This part is the knee of a folding stay: it joins two flat steel links so that one turns on the other. The same part also carries a small sprung hook on its bracket.

- Both links are 3 mm thick. The turning link has a 7.2 mm hole, and the fixed one a 5.2 mm hole.
- The turning link must stay free, with about 0.3 mm of end play, however hard the joint is closed.
- The part mustn't turn or loosen in the fixed link.
- Load across the joint: up to 900 N.
- Legs stand close on both sides of the folded stay, so little may stand out beyond the links.
- Indoor use, with no upkeep.
- Three per chair, 18,000 a year.

A plain rivet would clamp both links when it is set. I give this one a shoulder: 7 mm in diameter and 3.3 mm long, for a 3 mm link. The shoulder lands on the fixed link, so the setting force goes through it, and the turning link keeps its 0.3 mm.

The tail is 5 mm in diameter and is riveted over to a head of 7.5 mm. At 900 N it shears at 900 / 19.6 = 46 MPa, and the link bears on the shoulder with 900 / (7 x 3) = 43 MPa, both low for steel. The factory head is 11 mm across, to hold the link over its 7.2 mm hole. Both heads are only 1.8 mm high, with rounded edges.

It is cold headed from C10C wire, a steel soft enough to upset twice, and zinc plated.

The model, in CadQuery:

```python
"""Knee rivet. As set: its shoulder bears on the fixed link at z = 0, and leaves the turning link free."""

import cadquery as cq

LINK_T = 3
KNEE_PLAY = 0.3
KNEE_D, KNEE_TAIL_D, KNEE_HEAD_D, KNEE_HEAD_H, KNEE_SET_D = 7, 5, 11, 1.8, 7.5  # shoulder rivet

shoulder = LINK_T + KNEE_PLAY
rivet = (
    cq.Workplane("XY", origin=(0, 0, -shoulder - KNEE_HEAD_H))
    .circle(KNEE_HEAD_D / 2).extrude(KNEE_HEAD_H)
    .faces(">Z").workplane().circle(KNEE_D / 2).extrude(shoulder)
    .faces(">Z").workplane().circle(KNEE_TAIL_D / 2).extrude(LINK_T)
    .faces(">Z").workplane().circle(KNEE_SET_D / 2).extrude(KNEE_HEAD_H)
    .faces("<Z or >Z").edges().fillet(0.8)
)

result = rivet
```
